This part stands on edge between two plates and makes a quadcopter's front arm a deep beam.

- Datum: upper face of the bottom plate; distances along the arm from the frame's centre, mm.
- Bottom plate 2 thick, top plate 1.5 thick, 15 apart.
- Slots 4.45 x 2.25: at 34, 46 and 79 below; at 34, 46 and 81 above.
- M3 screws enter from both plates at 40 and 87, tightened to 0.3 N m. Their tips reach 5.8 up from the bottom plate and 4.3 down from the top plate. They need ISO 4032 nuts, 5.5 over flats and 2.4 high, which can't turn.
- A circuit board's corner reaches 27.7; the motor begins at 94.1.
- Load: 15 N upward at 108.6.
- Motor wires pass on both sides.
- 600 a year.

Shear is the main job here: 15 N between the plates. I rout the web from 2 mm phenolic laminate, which fits the slots with 0.25 play and leaves the sides free for wires. Between the screws it is a truss with chords of 2.3 and struts of 2.5. A diagonal at 41 degrees carries 15 / sin 41° = 23 N on 5 mm², or 4.6 MPa.

The edge is too thin for a thread, so each screw meets a nut in a T-slot. Flanks 5.55 apart stop it turning. Shoulders 1.8 deep lie between nut and plate and take the clamping. Tightening gives 0.3 / (0.2 x 0.003) = 500 N on 4.2 mm², or 119 MPa. That is the web's highest stress and needs a test.

It runs from 28 to 93, just clear of board and motor. Tabs stop 0.2 short of the plates' outer faces and are chamfered 0.4 to find their slots.

The part in build123d (millimetres):

```python
"""Web. Of a front arm.

x runs along the arm from midway between the screws, 63.5 from the frame's centre; y runs up from the bottom plate."""

import math
from build123d import *

BOTTOM_T = 2
GAP = 15  # clear height between the plates
TOP_T = 1.5
M3_CLEAR = 3.4
LEAD_IN = 0.4
STATIONS = (40, 87)  # the screws that clamp a web
WEB_T = 2
WEB_START, WEB_END = 28, 93
WEB_AT = sum(STATIONS) / 2
CHORD, STRUT_W, TRUSS_L, TRUSS_R = 2.3, 2.5, 34, 0.8
DIAGONAL = 41
TAB_L, TAB_OFF = 4.2, 6  # tabs stand beside the screws
TABS = (STATIONS[0] - TAB_OFF, STATIONS[0] + TAB_OFF, STATIONS[1] - TAB_OFF)
TAB_KEY = 2  # one lower tab is so far off the upper one: a web fits only upright, and only at its own end of the frame
FRONT_TABS = (TABS[0], TABS[1], TABS[2] - TAB_KEY)
TAB_SHORT = 0.2
SHANK_SLOTS = (6.4, 5.4)  # their depths from below and from above, 0.6 and more past the screws' tips
SHOULDER, NUT_SLOT = 1.8, (5.55, 2.5)  # takes an ISO 4032 M3 nut
WEB_RELIEF_R = 0.4  # leaves each flank 1.6 of the nut's height to bear on


def polar(r, angle):
    return r * math.cos(math.radians(angle)), r * math.sin(math.radians(angle))


def edge(facing, through=(0, 0), out=0):
    """A straight edge that faces that way, so far out from a point."""
    nx, ny = polar(1, facing)
    return nx, ny, nx * through[0] + ny * through[1] + out


def corner(a, b, radius=0):
    """Where two edges meet, with the corner's radius."""
    cross = a[0] * b[1] - a[1] * b[0]
    return (a[2] * b[1] - a[1] * b[2]) / cross, (a[0] * b[2] - a[2] * b[0]) / cross, radius


def mirrored(corners):
    return [(-x, *rest) for x, *rest in reversed(corners) if abs(x) > 1e-6]


def rounded(corners):
    """An outline through corners (x, y, radius)."""
    with BuildSketch() as outline:
        Polygon(*[(x, y) for x, y, _ in corners], align=None)
        for x, y, radius in corners:
            if radius:
                fillet(outline.vertices().sort_by_distance((x, y, 0))[0], radius)
    return outline.sketch


def web_outline(start, lower_tabs):
    """The web with its tabs and T-slots; y = 0 stands on the bottom plate."""
    with BuildSketch() as outline:
        with Locations((start - WEB_AT, 0)):
            Rectangle(WEB_END - start, GAP, align=Align.MIN)
        with Locations(*[(at - WEB_AT, 0) for at in lower_tabs]):
            Rectangle(TAB_L, BOTTOM_T - TAB_SHORT, align=(Align.CENTER, Align.MAX))
        with Locations(*[(at - WEB_AT, GAP) for at in TABS]):
            Rectangle(TAB_L, TOP_T - TAB_SHORT, align=(Align.CENTER, Align.MIN))
        levels = outline.vertices().group_by(Axis.Y)
        chamfer(levels[0] + levels[-1], LEAD_IN)
        for y, way, deep in zip((0, GAP), (1, -1), SHANK_SLOTS):
            with Locations(*[(at - WEB_AT, y + way * deep / 2) for at in STATIONS]):
                Rectangle(M3_CLEAR, deep, mode=Mode.SUBTRACT)
            with Locations(*[(at - WEB_AT, y + way * (SHOULDER + NUT_SLOT[1] / 2)) for at in STATIONS]):
                Rectangle(*NUT_SLOT, mode=Mode.SUBTRACT)
    return outline.sketch


def web_reliefs(lower_tabs):
    """At the tabs' roots and the nut slots' corners; those of a nut slot spare its shoulders, and its far ones the flanks."""
    places, r = [], WEB_RELIEF_R
    for y, way, tabs in ((0, 1, lower_tabs), (GAP, -1, TABS)):
        for side in (-1, 1):
            places += [(at - WEB_AT + side * (TAB_L / 2 + r * 2 / 3), y - way * r * 2 / 3) for at in tabs]
            places += [(at - WEB_AT + side * NUT_SLOT[0] / 2, y + way * (SHOULDER + r)) for at in STATIONS]
            places += [(at - WEB_AT + side * (NUT_SLOT[0] / 2 - r), y + way * (SHOULDER + NUT_SLOT[1])) for at in STATIONS]
    return places


def web_windows():
    low, high, post, end = edge(90, out=CHORD), edge(90, out=GAP - CHORD), edge(0, out=STRUT_W / 2), edge(0, out=TRUSS_L / 2)
    over = edge(90 - DIAGONAL, (TRUSS_L / 2, CHORD))
    under = edge(90 - DIAGONAL, (TRUSS_L / 2, CHORD), -STRUT_W)
    with BuildSketch() as windows:
        for sides in ((post, low, under), (end, high, over)):
            corners = [corner(sides[k - 1], sides[k], TRUSS_R) for k in range(3)]
            add(rounded(corners))
            add(rounded(mirrored(corners)))
    return windows.sketch


start = WEB_START
lower_tabs = FRONT_TABS

with BuildPart() as web:
    with BuildSketch():
        add(web_outline(start, lower_tabs))
        add(web_windows(), mode=Mode.SUBTRACT)
        with Locations(*web_reliefs(lower_tabs)):
            Circle(WEB_RELIEF_R, mode=Mode.SUBTRACT)
    extrude(amount=WEB_T / 2, both=True)

result = web.part
```
